A safety scanner looks out through a horizontal slot across the front of a robot, and this part closes that slot below and behind. Distances are ahead of the axle. The scanner's 56 mm head comes up from below on the centre line at 258 mm, sweeps 270 degrees, and wants the widest view it can get. The slot is open from 208 to 252 mm above the floor, where its ceiling begins. The skin round it is 417 mm wide inside, ends at 331 mm in front, and has corners of 48.5 mm inside radius; it goes on from the front after this part. Frame posts begin at 120 mm. The part slides in from the front over chassis flanges whose tops are 206.5 mm high, on both sides, and a 24 mm wide prop of the same height meets it at the front. It carries its own weight and, while it slides in, that of the cover joined to its ceiling; 200 a year.

Floor and back wall are one piece of 1.5 mm DC01 with a single bend, so no joint lies in the corner where dust gathers. The sheet's underside is at 206.5 mm, right on the flanges and the prop, and its top at 208 mm forms the slot's lower edge.

The wall stands as far back as the posts allow: its face is at 126 mm and its back at 124.5 mm, 4.5 mm clear of them. Even there the scanner loses some of its side view: the skin's edge beside the wall is 132 mm behind it and 210 mm out, so it sees atan(132 / 210) = 32 degrees behind square on each side, or 244 of its 270 degrees in all. Further forward the wall would cut off more. It ends 0.1 mm under the ceiling, a gap that a weld closes.

The outline keeps 0.6 mm from the skin all round, with corners of 47.9 mm, so the skin slides on over the part without scraping paint. The scanner's hole is 62 mm, which leaves 3 mm round the head for levelling.

CAD program (FreeCAD, mm):

```python
"""Slot floor. The floor of the scanner slot, turned up at the back as its wall; it slides in on the chassis flanges, which reach 250 mm ahead of the axle, past the centre of mass of this part and the cover joined to it.
The origin lies on the ground under the middle of the axle; ahead is -y, and z is up."""

import math
import FreeCAD as App
import Part
from FreeCAD import Vector

LENGTH = 695
WIDTH = 450
WELD_GAP, FIT_GAP = 0.1, 0.6  # between sheets that are welded, and between sheets that come apart
BUMPER_PROUD = 15
HALF_W, HALF_L, CORNER_R, SKIN = WIDTH / 2 - BUMPER_PROUD, LENGTH / 2 - BUMPER_PROUD, 50, 1.5
INNER_R = CORNER_R - SKIN
CORNER_X, CORNER_Y = HALF_W - CORNER_R, HALF_L - CORNER_R
DECK_Z = 325
SLOT_Y, SLOT_LOW, SLOT_HIGH = -126, 208, 252
SCANNER_Y = -258
SCANNER_HEAD = (56, 42)


def bent_strip(front, back, low, top, thickness, radius):
    """The section of a sheet that runs back from front and turns up, with this inside radius; back and low are its inside faces."""
    def at(y, z):
        return Vector(-HALF_W, y, z)

    y, z = back - radius, low + radius  # the middle of the bend
    outer = radius + thickness
    c = math.cos(math.radians(45))
    edges = [
        Part.LineSegment(at(front, z - outer), at(y, z - outer)),
        Part.Arc(at(y, z - outer), at(y + outer * c, z - outer * c), at(y + outer, z)),
        Part.LineSegment(at(y + outer, z), at(y + outer, top)),
        Part.LineSegment(at(y + outer, top), at(y + radius, top)),
        Part.LineSegment(at(y + radius, top), at(y + radius, z)),
        Part.Arc(at(y + radius, z), at(y + radius * c, z - radius * c), at(y, z - radius)),
        Part.LineSegment(at(y, z - radius), at(front, z - radius)),
        Part.LineSegment(at(front, z - radius), at(front, z - outer)),
    ]
    return Part.Face(Part.Wire([e.toShape() for e in edges]))


def wall_plan(outer, height):
    """The space inside the front half of the walls, with this corner radius."""
    x, y = CORNER_X + outer, CORNER_Y + outer
    block = Part.makeBox(2 * x, y, height, Vector(-x, -y, 0))
    corners = [e for e in block.Edges
               if abs(e.CenterOfMass.y + y) < 0.01 and abs(e.CenterOfMass.z - height / 2) < 0.01]
    return block.makeFillet(outer, corners)


sheet = bent_strip(-HALF_L, SLOT_Y, SLOT_LOW, SLOT_HIGH - WELD_GAP, SKIN, SKIN).extrude(Vector(2 * HALF_W, 0, 0))
sheet = sheet.common(wall_plan(INNER_R - FIT_GAP, DECK_Z))
hole = Part.makeCylinder((SCANNER_HEAD[0] + 6) / 2, SKIN + 2, Vector(0, SCANNER_Y, SLOT_LOW - SKIN - 1))

result = sheet.cut(hole)
Part.show(result)
```
